At the end of a toy's arm drive, one piece must drive a rack and form the driven half of a slip clutch; z runs backward along its axis. The rack, module 0.8 with 20° teeth, has its pitch line 4.8 mm from the axis and spans z = -0.3 to 4.4, and a fixed ABS plate from 4.4 to 5.8 has an 11.55 mm hole as the bearing, into which the piece goes from behind. A 3 mm knurled steel shaft is pressed in and carries a clutch gear, whose face at z = 8.3 has six radial pockets, 0.5 mm deep with 35° flanks, between radii of 4.5 and 7.3 mm, and a 6.4 mm hub that reaches forward to z = 6.1; a spring on the shaft presses it forward with 30 N, the clutch slips at 45 N on the rack, and we build 100,000 a year.

The rack's pitch line asks for 12 teeth of module 0.8. At slip they carry 45 N over 4.4 mm of face, about 52 MPa at the root; acetal stands that for the moments the clutch clicks, and it also slides well on its bearing and on the detents.

Assembly from behind sets the journal: at 11.4 mm it is just wider than the teeth, 11.1 mm over their tips, so these pass through the plate's hole. As the teeth overhang it, it carries about 65 N, which is only 65 / (11.4 × 1.4) = 4 MPa.

Behind the plate a disc of 7.7 mm radius carries six detents, 0.5 mm high, that match the pockets. A recess in its middle takes the clutch gear's hub, which gives that gear a longer bearing without a longer gearbox.

The bore is 2.94 mm for the press fit. The spring's force closes through shaft and disc, so it doesn't load the plate, but the pressed knurl has to hold it.

The part in FreeCAD (millimetres):

```python
"""Output pinion. Rack pinion, journal and the clutch's toothed disc; z runs backward from the pinion's front."""

import math
import FreeCAD as App
import Part
from FreeCAD import Vector

PLAY = 0.1
ROD_D = 3
TIGHT = 0.06
BACKLASH = 0.06  # taken off each tooth
RACK_MODULE = 0.8
OUTPUT_Z = 12
BAR_SPLIT = 62.5
FRAME_Y = 67.2
FRAME_T = 1.4
CLUTCH_Y = 71.1
DETENTS = 6
DETENT_H = 0.5
DETENT_FLANK = 35


def tan(degrees):
    return math.tan(math.radians(degrees))


def polar(r, degrees):
    return Vector(r * math.cos(math.radians(degrees)), r * math.sin(math.radians(degrees)), 0)


def outline(points):
    """A face through the points."""
    return Part.Face(Part.makePolygon(points + points[:1]))


def turned(corners):
    """Corners (r, z) revolved about z."""
    return outline([Vector(r, 0, z) for r, z in corners]).revolve(Vector(0, 0, 0), Vector(0, 0, 1), 360)


def teeth(module, count):
    """An involute gear's outline, 20 degrees, with a tooth on +x."""
    pitch, pressure = module * count / 2, math.radians(20)
    base, tip, root = pitch * math.cos(pressure), pitch + 0.95 * module, pitch - 1.25 * module
    low = max(base, root + 0.1)

    def half(r):
        roll = math.acos(min(base / max(r, low), 1))
        return math.degrees((math.pi * module / 2 - BACKLASH) / (2 * pitch) + math.tan(pressure) - pressure - math.tan(roll) + roll)

    edges = []
    for k in range(count):
        a = 360 * k / count
        up, down = ([polar(r, a + s * half(r)) for r in (root, low, (low + tip) / 2, tip)] for s in (-1, 1))
        edges += [
            Part.makeLine(up[0], up[1]),
            Part.Arc(up[1], up[2], up[3]).toShape(),
            Part.makeLine(up[3], down[3]),
            Part.Arc(down[3], down[2], down[1]).toShape(),
            Part.makeLine(down[1], down[0]),
            Part.makeLine(down[0], polar(root, a + 360 / count - half(root))),
        ]
    return Part.Face(Part.Wire(edges))


PLATE_BACK = FRAME_Y + FRAME_T


def detents(z):
    """The clutch's radial teeth."""
    flank = DETENT_H / tan(DETENT_FLANK)
    profile = outline([Vector(4.6, y, h) for y, h in [(-0.7 - flank, z), (0.7 + flank, z), (0.7, z + DETENT_H), (-0.7, z + DETENT_H)]])
    tooth = profile.extrude(Vector(7.2 - 4.6, 0, 0))
    return [tooth.rotated(Vector(0, 0, 0), Vector(0, 0, 1), 360 * k / DETENTS) for k in range(DETENTS)]


OUTPUT_Y, JOURNAL_D = BAR_SPLIT + 0.3, 11.4

face, disc = FRAME_Y - OUTPUT_Y, CLUTCH_Y - OUTPUT_Y
pinion = teeth(RACK_MODULE, OUTPUT_Z).extrude(Vector(0, 0, face))
pinion = pinion.fuse(turned([(0, face), (JOURNAL_D / 2, face), (JOURNAL_D / 2, PLATE_BACK + PLAY - OUTPUT_Y), (7.7, PLATE_BACK + PLAY - OUTPUT_Y), (7.7, disc), (3.9, disc), (3.7, face + 1.5), (0, face + 1.5)]))
pinion = pinion.multiFuse(detents(disc)).removeSplitter()
pinion = pinion.cut(Part.makeCylinder((ROD_D - TIGHT) / 2, disc + 2, Vector(0, 0, -1)))

result = pinion
Part.show(result)
```
